To free a switch's drive for hand work, a lever's pin must slide a gear, which may still be running, 9 mm back along its axis, by way of this part. The lever cuts off the gear's motor only on the way, while the gear is still in mesh, and the gear is clear of its mate after 8 mm. From the gear's axis and its middle plane in mesh, the gear is 8 mm wide, 63 mm over the teeth and 56 mm at their roots, and this part swings about a cross axis 76 mm below, on two grooved pins 4 x 20 mm, which grip in it and turn in 4.3 mm holes in a bracket, between bracket faces 5.3 mm to one side and 75.2 mm to the other. The lever's 4 mm pin, which reaches in from the far side to 68.5 mm, moves from 49 mm below the gear's axis to 45 mm below it and 5.6 mm back, and pushes with up to 60 N; 300 are needed a year, for dry indoor use.

Two arms in different planes on one long hub would need a costly mould. For 300 a year I print the fork in PA12, which also slides well on steel, and drill only the two pin holes to size.

The jaw reaches 51 mm from the pivot. The lever's pin tilts the fork by about 10°, and 51 x sin 10° gives the 9 mm. Play in slot, pivots and jaw takes up to 0.7 mm of them, which leaves the gear 0.3 mm clear of its mate. Two round noses straddle the gear with 0.2 mm on each side and touch it below the teeth.

The other arm is 6 mm thick, with a slot 4.3 mm wide, open at its end, because the pin's distance from the pivot grows from 27 to 32 mm. At the far end, 60 N on one slot wall gives 60 x 7.8 / 14.8 = 32 MPa, the highest stress, which PA12 bears.

A 12 x 14 mm web joins the arms along the hub and stiffens it, but does not keep it from twisting. With a shear modulus of 600 MPa and a torsion constant of 6500 mm⁴, the 64 mm between the arms twist at 60 N by 60 x 32 x 64 / (600 x 6500) = 0.0315 rad, and the jaw lags by 1.6 mm. The gear then stays 1.3 mm in mesh, so the operating instructions must say to take the load off its teeth with the switch's handle while the lever is put down. The fork is 79.9 mm long, so it has 0.3 mm of play at each end.

CAD program (OpenSCAD, mm):

```openscad
// Shift fork. Swings about x: its jaw straddles the idler, and the lever's pin runs in the slot of its other arm.
// The idler is the gear that is slid. The origin lies on the fork's pivot axis, 76 below the gear's axis, which is at x = 54;
// y points up and z back, and z = 0 is the gear's middle plane in mesh.

$fn = 96;

BOTH = [1, -1];
MODULE = 1.5;
MAIN_TEETH = 32;
IDLER_TEETH = 40;
IDLER_X = MODULE * (MAIN_TEETH + IDLER_TEETH) / 2;
LEVER_X = 138;
LEVER_Z = -41;
DRUM_W = 9;
STOW_LUG_T = 4;
IDLER_W = 8;
FORK_Z = -76;
FORK_REACH = 51;
FORK_T = 12;
FORK_WEB = 14;
FORK_W = 10;
FORK_NOSE = 5;
SHIFT_PIN_D = 4;
SHIFT_PIN_L = 20;
SHIFT_PLAY = 0.3;
SHIFT_CRANK = -8;  // the lever's pin that swings the fork: height from the lever's own pivot, which is at LEVER_Z, counted from the gear's axis
SHIFT_OUT = DRUM_W / 2 + SHIFT_PLAY + STOW_LUG_T;
FORK_XS = [IDLER_X - FORK_W / 2, LEVER_X - SHIFT_OUT - SHIFT_PLAY];

half = FORK_T / 2;
nose = (IDLER_W + FORK_NOSE) / 2 + 0.2;
throat = FORK_REACH - 9;
eps = 0.01;

// A profile in the YZ plane, drawn out along x from start to end.
module prism(start, end) {
    translate([min(start, end), 0, 0])
        rotate([90, 0, 90])
            linear_extrude(abs(end - start))
                children();
}

module oblong(x0, x1, y0, y1) {
    translate([x0, y0]) square([x1 - x0, y1 - y0]);
}

module shaft_profile() {
    circle(d = FORK_T);
    oblong(0, FORK_WEB, -half, half);
}

module jaw_profile() {
    side = [
        [0, half],
        [throat - 12, half],
        [throat - 4, nose + FORK_NOSE / 2],
        [FORK_REACH, nose + FORK_NOSE / 2],
        [FORK_REACH, half],
        [throat, half]
    ];
    polygon(concat(
        [for (p = side) [p[0], -p[1]]],
        [for (i = [len(side) - 1 : -1 : 0]) side[i]]
    ));
    for (s = BOTH)
        translate([FORK_REACH, s * nose]) circle(d = FORK_NOSE);
}

module lever_arm_profile() {
    reach = LEVER_Z - FORK_Z;
    difference() {
        oblong(0, reach, -half, half);
        // slot for the lever's pin, open at the arm's end
        hull()
            for (s = BOTH)
                translate([reach + s * (SHIFT_CRANK - 1), 0])
                    circle(d = SHIFT_PIN_D + SHIFT_PLAY);
    }
}

module fork() {
    difference() {
        union() {
            prism(FORK_XS[0], FORK_XS[1]) shaft_profile();
            prism(FORK_XS[0], FORK_XS[0] + FORK_W) jaw_profile();
            prism(FORK_XS[1], FORK_XS[1] - half) lever_arm_profile();
        }
        // pivot pin holes, one in each end
        for (i = [0, 1])
            prism(FORK_XS[i] - BOTH[i] * eps, FORK_XS[i] + BOTH[i] * (SHIFT_PIN_L - 2))
                circle(d = SHIFT_PIN_D);
    }
}

fork();
```
